This link joins the shoulder and elbow of a small robot arm; 1,200 are needed a year. Datum: shoulder axis, z = 0 at the link's underside, elbow axis at x -225. Sizes in mm.

- Shoulder reducer: 90 diameter, enters from below to z 28.5; twelve M3 on 84, driven from above; O-ring 73 x 1.5 in a groove of its face.
- Elbow reducer: 80 diameter, enters from above to z 18.5; twelve M3 on 74, driven from below; O-ring 64 x 1.5 between.
- Loads: 56 N m turning, up to 196 N m tilting at the shoulder.
- Two stop blocks underneath, at radius 67 and ±130.3° from +x. From there, along the tangent toward the elbow: M3 screw at 21, heel 24 wide, 21.5 of it flat between rounded corners, and 6 high at 25.5. About 22 kN in a runaway.
- Elbow stop: M8 x 16 screw at x -171, head top at z 49.5; 0.63 kN.
- 4 mm gauge pins at (0, 54.5) and (-271.5, 0).
- Neighbours pass at z 44.5 above and, beyond radius 56, at z -7 below; the shoulder's fixed stop, 19 wide at radius 67, stands up to z -1.
- The conduit's gland stands at radius 101, behind the fixed stop: 46.5 wide up to z -4.5, 45 wide up to z -1, then 42.5 wide up to z 24.5, with the conduit on top. Seen from the link it comes round to ±134° from +x in a runaway, and the link's side must clear it.

Tilting calls for depth, so the link uses nearly all the height it has: 43.5 mm. Between the joints it is an inverted trough with a 5 mm roof and walls of 6 to 8 mm. The trough opens downward, so a gravity die forms it in A356 without a sand core, and a screwed lid closes it. Outside, the walls widen to half height and narrow again, which gives draft both ways.

The two reducer seats are cast under size and bored. Each keeps 6 mm of metal under its twelve screw heads, which sit in counterbores.

The stop force must not hang on an M3 screw. A cast lug stands behind each block, with a milled face; 22 kN over the 21.5 x 6 mm that bear is 171 MPa. As cast, A356 yields near 90 MPa and the lugs would give, so the casting is heat-treated to T6, which yields near 200 MPa. This comes before machining: the quench can warp the casting, and the seats and the lugs' faces are cut true afterwards. Solid metal ties the lugs to the walls, with a small cored hole in each to thin it. The M8 screw's head is sunk 2 mm over a boss of its own.

The model, in build123d:

```python
"""Inner arm. A356, gravity die cast and heat-treated to T6 before machining: as cast, the lugs behind the stop blocks would give."""

import functools
import math
from collections import namedtuple
from build123d import *

UP = (Align.CENTER, Align.CENTER, Align.MIN)
DOWN = (Align.CENTER, Align.CENTER, Align.MAX)
PITCH = {3: 0.5, 4: 0.7, 5: 0.8, 8: 1.25, 10: 1.5}
CLEAR = {3: 3.4, 4: 4.5, 5: 5.5}
SINK = {3: 6, 4: 7.5, 5: 9}
LEAD_IN = 0.5
EDGE_BREAK = 0.3  # on every cut edge that a hand meets; where a recess ends in a curved cast skin it is cut but not drawn
STOCK = 1.5  # machining allowance on the castings
PIN_D = 4
INNER_ARM = 225
J1_RANGE = 130
BASE_H = 164
ARM_Z, ARM_H = 174.5, 43.5
Reducer = namedtuple("Reducer", "size od pcd length spline_d spline_pcd bore seal_d")
SHOULDER = Reducer(20, 90, 84, 32, 70, 62, 50, 73)
ELBOW = Reducer(17, 80, 74, 28.5, 60, 54, 43, 64)
REDUCER_SCREWS = 12  # both reducers have tapped holes on an even pitch; makers' hole patterns differ
CORD = 1.5
CORD_SEAT = 1.15
ADAPTER_H = 14
SPLINE_Z = 12
RING_H = 9
J1_MOTOR_Z = BASE_H + RING_H - ADAPTER_H
J2_MOTOR_Z = 233.5
Stop = namedtuple("Stop", "r m sink_d sink boss_d sleeve_bore sleeve_d overrun")  # overrun: degrees from the end of the working range to the sleeve
J1_STOP = Stop(67, 10, 16.2, 4, 22, 15.7, 19, 0.3)
J2_STOP = Stop(54, 8, 13.2, 2, 20, 12.7, 22, 0.5)
STOP_THREAD = 18
LUG_H = 6
LUG_R = 2
LUG_DRAFT = 2
BLOCK_SCREW = 21
BLOCK_HEEL = 25.5
BLOCK_HEEL_W = 24
BLOCK_THREAD = 9
BACKING_L, BACKING_STOCK, BACKING_BOSS_R = 14, 1, 16
BACKING_CORE, BACKING_CORE_D, BACKING_CORE_H = (-8, 19.5), 8, 28  # hollows the thick metal over each block; its place from the fixed stop's middle at contact: outward, and along the tangent toward the elbow
J1_ZERO = (0, 54.5)  # a groove in the side of the shoulder end, for a gauge pin
J1_ZERO_H = 8
J2_ZERO_R = 46.5
ARM_R1, ARM_R2, ARM_TAPER = 54, 47.5, 3.5
CREASE_Z, CREASE_FROM, CREASE_TO, CREASE_DRAFT = 21.5, -82, -44, 3
ARM_SKIN, ARM_RIB, ARM_WALL = 5, 4, 6
J1_SEAT = J1_MOTOR_Z + SPLINE_Z + SHOULDER.length - ARM_Z
J2_SEAT = J2_MOTOR_Z - SPLINE_Z - ELBOW.length - ARM_Z
ARM_GRIP = 6  # metal under the heads of the reducer screws
BAY_FROM, BAY_TO, BAY_R = -210, -68, 5.5  # hollow between the joints
LID_LAP = 2.5
LID_DEPTH = 4
LID_THREAD = 7
LID_BOSS_W = 7
LID_SCREWS = [(x, side * y) for x, y in ((-148, 36.5), (-98, 38)) for side in (-1, 1)]


def on_circle(d, count, start=0):
    return [(d / 2 * math.cos(math.radians(start + 360 * k / count)), d / 2 * math.sin(math.radians(start + 360 * k / count))) for k in range(count)]


def both_sides(half):
    return half + [(x, -y) for x, y in half[::-1] if y]


def drilled(m, thread):
    """Depth of the tap drill's full diameter under a blind thread."""
    return thread + 2 * PITCH[m]


class TappedHole(BasePartObject):
    """A blind thread at its major diameter, with the tap drill and its point below."""

    def __init__(self, m, thread):
        core, depth = (m - PITCH[m]) / 2, drilled(m, thread)
        outline = Wire.make_polygon([(0, 0, 0), (m / 2, 0, 0), (m / 2, 0, -thread), (core, 0, -thread), (core, 0, -depth), (0, 0, -depth - core * math.tan(math.radians(20)))])
        super().__init__(Solid.revolve(Face(outline), 360, Axis.Z), mode=Mode.SUBTRACT)


class Seat(BasePartObject):
    """A flat-bottomed bore with a lead-in at its mouth."""

    def __init__(self, d, depth, above=0.0, lead_in=LEAD_IN):
        r = d / 2
        mouth = [(0, 0, above), (r + lead_in, 0, above)] if above else [(0, 0, 0)]
        outline = Wire.make_polygon([*mouth, (r + lead_in, 0, 0), (r, 0, -lead_in), (r, 0, -depth), (0, 0, -depth)])
        super().__init__(Solid.revolve(Face(outline), 360, Axis.Z), mode=Mode.SUBTRACT)


def level(z):
    return Plane.XY.offset(z)


def underside(z):
    """A face at height z that looks down."""
    return Plane((0, 0, z), x_dir=(1, 0, 0), z_dir=(0, 0, -1))


def turned(*outline):
    """A solid of revolution about z from (radius, z) points."""
    with BuildPart() as part:
        with BuildSketch(Plane.XZ):
            Polygon(*outline, align=None)
        revolve(axis=Axis.Z)
    return part.part


BLOCKS = [Rot(0, 0, side * (J1_RANGE + J1_STOP.overrun)) * Pos(J1_STOP.r, 0) * Rot(0, 0, 90 - 90 * side) for side in (-1, 1)]


def beside_cradles(outward, behind):
    return [tuple((block * Pos(side * outward, behind)).position)[:2] for side, block in zip((-1, 1), BLOCKS)]


BLOCK_SCREWS, BACKINGS = beside_cradles(0, BLOCK_SCREW), beside_cradles(0, BLOCK_HEEL + BACKING_L / 2)
ARM_FLANK = math.asin((ARM_R1 - ARM_R2) / INNER_ARM)


def arm_half_width(x, inset=0.0):
    return (ARM_R1 - inset + x * math.sin(ARM_FLANK)) / math.cos(ARM_FLANK)


def arm_outline(inset, flare=0.0):
    """Two round ends joined by tangents. With flare, the flanks turn outward ahead of the shoulder."""
    r1, r2 = ARM_R1 - inset, ARM_R2 - inset
    elbow = (-INNER_ARM - r2 * math.sin(ARM_FLANK), r2 * math.cos(ARM_FLANK))
    shoulder = (-r1 * math.sin(ARM_FLANK), r1 * math.cos(ARM_FLANK))
    with BuildSketch() as outline:
        with BuildLine():
            ThreePointArc(elbow, (-INNER_ARM - r2, 0), (elbow[0], -elbow[1]))
            if flare:
                far = 2 * ARM_R1
                wide = arm_half_width(far, inset) + flare * (far - CREASE_FROM) / (CREASE_TO - CREASE_FROM)
                Polyline(*both_sides([elbow, (CREASE_FROM, arm_half_width(CREASE_FROM, inset)), (far, wide)]))
            else:
                ThreePointArc(shoulder, (r1, 0), (shoulder[0], -shoulder[1]))
                Line(elbow, shoulder)
                Line((elbow[0], -elbow[1]), (shoulder[0], -shoulder[1]))
        make_face()
    return outline.sketch


WAIST_INSET = ARM_TAPER * CREASE_Z / ARM_H + CREASE_Z * math.tan(math.radians(CREASE_DRAFT))


def bay_outline(grow=0.0):
    """The hollow between the two joints."""
    inset = WAIST_INSET + ARM_WALL - grow
    with BuildSketch() as outline:
        Polygon(*both_sides([(x, -arm_half_width(x, inset)) for x in (BAY_FROM, BAY_TO + grow)]), align=None)
        with Locations((-INNER_ARM, 0)):
            Circle(ELBOW.od / 2 + 8 - grow, mode=Mode.SUBTRACT)
        for x, y in BACKINGS:  # solid metal ties the stop's lugs to the walls
            SlotCenterPoint((x, 1.5 * y), (x, y), 2 * (BACKING_BOSS_R - grow), mode=Mode.SUBTRACT)
        fillet(outline.vertices(), BAY_R + grow)
    return outline.sketch


@functools.cache
def inner_arm_body():
    with BuildPart() as arm:
        loft([level(0) * arm_outline(0), level(ARM_H) * arm_outline(ARM_TAPER)], ruled=True)
        spread = (ARM_H + 1) * math.tan(math.radians(CREASE_DRAFT))
        loft([level(0) * arm_outline(WAIST_INSET, WAIST_INSET), level(ARM_H + 1) * arm_outline(WAIST_INSET - spread, WAIST_INSET)], ruled=True, mode=Mode.INTERSECT)
        fillet(arm.edges().group_by(Axis.Z)[-1], 1.2)
        with BuildSketch():  # the lugs behind the stop blocks
            with Locations(*BLOCKS), Locations((0, BLOCK_HEEL - BACKING_STOCK)):
                RectangleRounded(BLOCK_HEEL_W, BACKING_L + BACKING_STOCK, LUG_R, align=(Align.CENTER, Align.MIN))
        extrude(amount=-LUG_H, taper=LUG_DRAFT)
    return arm.part


@functools.cache
def inner_arm_casting():
    with BuildPart() as arm:
        add(inner_arm_body())
        with BuildPart(mode=Mode.SUBTRACT) as bay:
            loft([level(0) * bay_outline(), level(ARM_H - ARM_SKIN) * bay_outline(-1.4)], ruled=True)
            fillet(bay.edges().group_by(Axis.Z)[-1], 3)
            middle = (LID_SCREWS[0][0] + LID_SCREWS[-1][0]) / 2
            for x, y in LID_SCREWS:  # a boss for each lid screw, and two ribs that cross in the middle, from boss to boss
                with BuildSketch(level(LID_DEPTH - 1)):
                    SlotCenterPoint((x, y * 1.05), (x, y), LID_BOSS_W)
                extrude(amount=ARM_H, taper=-1.5, mode=Mode.SUBTRACT)
            with BuildSketch(level(ARM_H - J2_STOP.sink - drilled(J2_STOP.m, STOP_THREAD) - ARM_SKIN)):  # boss under the J2 stop
                SlotCenterPoint((J2_STOP.r - INNER_ARM - J2_STOP.boss_d / 2, 0), (J2_STOP.r - INNER_ARM, 0), J2_STOP.boss_d)
            extrude(amount=ARM_H, taper=-1.5, mode=Mode.SUBTRACT)
            for x, y in LID_SCREWS[:2]:
                with BuildSketch(level(LID_DEPTH + 6)):
                    SlotCenterPoint((middle, 0), (x, y), ARM_RIB)
                extrude(amount=ARM_H, taper=-1.5, mode=Mode.SUBTRACT)
        for reducer, mouth, seat in ((SHOULDER, level(0), J1_SEAT), (ELBOW, Pos(-INNER_ARM, 0) * underside(ARM_H).location, ARM_H - J2_SEAT)):  # cored seats
            r, dish = reducer.od / 2 - STOCK, reducer.seal_d / 2 - 2
            deep = seat + (ARM_H - J1_SEAT - ARM_SKIN if reducer is SHOULDER else 4)
            with Locations(mouth):
                add(turned((0, 0), (r + 0.5, 0), (r - 0.5, seat - STOCK), (dish, seat - STOCK), (dish - 1, deep - 2), (dish - 3, deep), (0, deep)), mode=Mode.SUBTRACT)
        with BuildPart(mode=Mode.SUBTRACT) as dish:
            with Locations((-INNER_ARM, 0)):
                Cone(30, 28, J2_SEAT - 4 - ARM_SKIN, align=UP)
            fillet(dish.edges().group_by(Axis.Z)[-1], 3)
        with BuildPart(mode=Mode.SUBTRACT) as pins:
            with Locations(*beside_cradles(*BACKING_CORE)):
                Cone(BACKING_CORE_D / 2, BACKING_CORE_D / 2 - 0.75, BACKING_CORE_H, align=UP)
            fillet(pins.edges().group_by(Axis.Z)[-1], 2)
    return arm.part


with BuildPart() as arm:
    add(inner_arm_casting())
    for reducer, mouth, seat, back in ((SHOULDER, underside(0).location, J1_SEAT, level(ARM_H).location), (ELBOW, Pos(-INNER_ARM, 0, ARM_H), ARM_H - J2_SEAT, Pos(-INNER_ARM, 0) * underside(0).location)):
        with Locations(mouth):
            Seat(reducer.od, seat)
        with Locations(back), Locations(*on_circle(reducer.pcd, REDUCER_SCREWS)):
            Seat(SINK[3], ARM_H - seat - ARM_GRIP, lead_in=EDGE_BREAK)
            Cylinder(CLEAR[3] / 2, ARM_H - seat, align=DOWN, mode=Mode.SUBTRACT)
    with Locations((-INNER_ARM, 0, J2_SEAT)):  # the J2 output seal is laid in from above
        Cylinder(ELBOW.seal_d / 2 + CORD, CORD_SEAT, align=DOWN, mode=Mode.SUBTRACT)
    with Locations((J2_STOP.r - INNER_ARM, 0, ARM_H)):
        Seat(J2_STOP.sink_d, J2_STOP.sink, lead_in=EDGE_BREAK)
        with Locations(level(-J2_STOP.sink)):
            TappedHole(J2_STOP.m, STOP_THREAD)
    with Locations(*BLOCKS), Locations((0, BLOCK_HEEL)):  # the faces that the stop blocks bear on
        Box(BLOCK_HEEL_W, 2 * BACKING_STOCK, LUG_H, align=(Align.CENTER, Align.MAX, Align.MAX), mode=Mode.SUBTRACT)
    with Locations(*[(x, y, 0) for x, y in BLOCK_SCREWS]), Locations(underside(0)):
        TappedHole(3, BLOCK_THREAD)
    with Locations(J1_ZERO):
        Cylinder(PIN_D / 2, J1_ZERO_H, align=UP, mode=Mode.SUBTRACT)
    with Locations((-INNER_ARM - J2_ZERO_R, 0)):
        Cylinder(PIN_D / 2, ARM_H, align=UP, mode=Mode.SUBTRACT)
    extrude(bay_outline(LID_LAP), amount=LID_DEPTH, dir=(0, 0, 1), mode=Mode.SUBTRACT)
    chamfer(arm.edges(Select.LAST).group_by(Axis.Z)[0], EDGE_BREAK)
    with Locations(underside(LID_DEPTH)), Locations(*LID_SCREWS):
        TappedHole(3, LID_THREAD)

result = arm.part
```
